Background: a hydraulic motor overhangs the end of a track frame on a side plate 8 mm thick and about 147 high, and the belt's pull bends that plate sideways. This piece stiffens it; two work together, one 53 below and one 67 above the motor's axis.

Requirements, with x forward from the motor's axis and heights from the plate's face:
- Carry the plate's bending, 320 N m for the pair, into a cross plate whose rear face is at x 164. The cross plate is welded to the side plate in the corner.
- Clear the motor's screw heads, whose edges come to 46.6 from the axis on the lower side.
- Clear the drive wheel: its screw heads turn 28.5 above the plate out to radius 58, its toothed disc 38.5 above it out to radius 123.
- Stay inside the belt's guide horns, which run round the drive wheel from 22.5 above the plate; their tips come to 83.6 from the motor's axis, above and below it.
- Outdoor, wet and gritty. 80 a year.

A flat bar standing on edge adds the most stiffness for its weight, so this is an 8 mm S355 rib, laser-cut and welded along the plate. At 18 mm high it passes 10 mm under the drive wheel's screw heads. Two of them with a plate about 147 mm wide have a section modulus near 2,730 mm³, so 320 N m gives 117 MPa where the plate alone would see 204. Being 8 thick, the lower one leaves 2 mm to the motor's screw heads. That is too little for a fillet weld: one 4 mm wide would run 2 mm under the front head and keep it off its seat. So on the side toward the motor's axis the lower rib's weld starts at x 50, 3 mm in front of that head; the other side is welded over the full length.

It starts 30 mm behind the motor's axis, 5 high, and rises to full height at the axis, so the stiffness doesn't begin with a step. From about x 108 it flares to 46 mm where it meets the cross plate, and it rises to the toothed disc's level only beyond the disc's reach. That gives a long weld to take the moment out. The lower corner is cut off by 8 mm for the weld already there. A 4 mm cut would be too little: even a fillet with a 3 mm throat is 4.2 wide, and the rib would ride on it. The 8 mm clear a throat of up to 5, which is 7.1 wide.

The model, in CadQuery:

```python
"""Motor rib. Stiffens the inner plate from the motor to the frame's end, inside the belt's horns."""

import cadquery as cq

END_T = 10
FRAME_REAR = 174
RIB_T = 8
RIB_H = 18
RIB_FLARE = 46

# The lower rib's weld on the side toward the motor's axis starts at x 50, in front of the screw head
end = FRAME_REAR - END_T
rib = (
    cq.Workplane("XY")
    .workplane(offset=-RIB_T / 2)
    # the lower corner is cut off by 8 to clear the weld between side plate and cross plate
    .polyline([(-30, 0), (end - 8, 0), (end, 8), (end, RIB_FLARE), (end - 6, RIB_FLARE), (end - 46, RIB_H), (0, RIB_H), (-30, 5)])
    .close()
    .extrude(RIB_T)
    .edges("|Z")
    .filter(lambda e: abs(e.Center().y - RIB_H) < 0.01)
    .fillet(30)
)

result = rib
```
